Both arms of the robot hang from one crossbar at the shoulders, and together they hold a loaded tray out in front.

From the bar's middle: it bolts against the rear of a pad 84 wide and 40 high, which has four M6 threads at 30 to each side and 11 above and below. Each arm is an upright steel tube, 25 in diameter, on an axis 228 from the middle. An M6 screw crosses it from behind, through a 6.2 hole in the tube. Two plates, 30 wide, 34 high and 6 thick, are welded to the bar's front and rear walls there and lead the screw's pull into the top and bottom walls: the rear one has a 6.6 hole, the front one an M6 thread. The arms must come off for repair, and must neither turn nor slip in use.

With food aboard and a guest leaning on the tray, each arm twists the bar with 51 N m about its length and pulls down with 120 N.

The bar goes in sideways after the torso is on, through openings 50 high and 64 deep. The shoulder covers leave room out to 265. Indoors, dry. One per robot, 150 a year.

The load is mostly twist, so I want a closed section: a 40 by 2 square tube in S355, where 51 N m makes only 9 MPa of shear. It passes the openings with 5 mm above and below.

Each arm tube stands in a 25.1 bore through the top and bottom walls. To grip it, each end is slit 3 wide, top and bottom, to 65 inside the arm's axis, and a cross screw in a 6.6 hole pulls the halves together. The slit opens the section there. The twist becomes a couple of 51 N m / 38 mm = 1.3 kN on the two halves, which bends each at about 50 MPa at the slit's end. Local bending round the bore adds more, to be tested; hence the stronger steel.

A length of 496 leaves 7 mm of wall outside each bore. Four 6.6 holes in the front wall meet the pad; 11 mm holes opposite pass the screws' heads and the key.

The model, in FreeCAD:

```python
"""Shoulder bar. About its middle."""

import FreeCAD as App
import Part
from FreeCAD import Vector

BAR = 40
BAR_WALL = 2
BAR_L = 496
BAR_SCREWS = [(x, z) for x in (-30, 30) for z in (-11, 11)]
BAR_KEY_D = 11
BAR_SLIT_W = 3
BAR_SLIT_IN = 65
ARM_X = 228
TUBE_D = 25
BAR_SEAT = TUBE_D + 0.1
SIDES = (-1, 1)


def rounded_bar(size, radius, length):
    bar = Part.makeBox(length, size, size, Vector(-length / 2, -size / 2, -size / 2))
    return bar.makeFillet(radius, [e for e in bar.Edges if e.BoundBox.XLength > length / 2])


def square_tube(size, wall, length):
    outer = rounded_bar(size, 1.5 * wall, length)
    return outer.cut(rounded_bar(size - 2 * wall, wall / 2, length))


def slit(side):
    r = BAR_SLIT_W / 2
    inner = side * (ARM_X - BAR_SLIT_IN)
    outer = side * BAR_L
    a = Vector(outer, -r, -BAR)
    b = Vector(inner, -r, -BAR)
    c = Vector(inner, r, -BAR)
    d = Vector(outer, r, -BAR)
    profile = Part.Wire([
        Part.LineSegment(a, b).toShape(),
        Part.Arc(b, Vector(inner - side * r, 0, -BAR), c).toShape(),
        Part.LineSegment(c, d).toShape(),
        Part.LineSegment(d, a).toShape(),
    ])
    return Part.Face(profile).extrude(Vector(0, 0, 2 * BAR))


part = square_tube(BAR, BAR_WALL, BAR_L)
for side in SIDES:
    x = side * ARM_X
    part = part.cut(Part.makeCylinder(BAR_SEAT / 2, 2 * BAR, Vector(x, 0, -BAR)))
    part = part.cut(Part.makeCylinder(6.6 / 2, 2 * BAR, Vector(x, -BAR, 0), Vector(0, 1, 0)))
    part = part.cut(slit(side))
for x, z in BAR_SCREWS:
    part = part.cut(Part.makeCylinder(6.6 / 2, BAR, Vector(x, 0, z), Vector(0, -1, 0)))
    part = part.cut(Part.makeCylinder(BAR_KEY_D / 2, BAR, Vector(x, 0, z), Vector(0, 1, 0)))

result = part.removeSplitter()
Part.show(result)
```
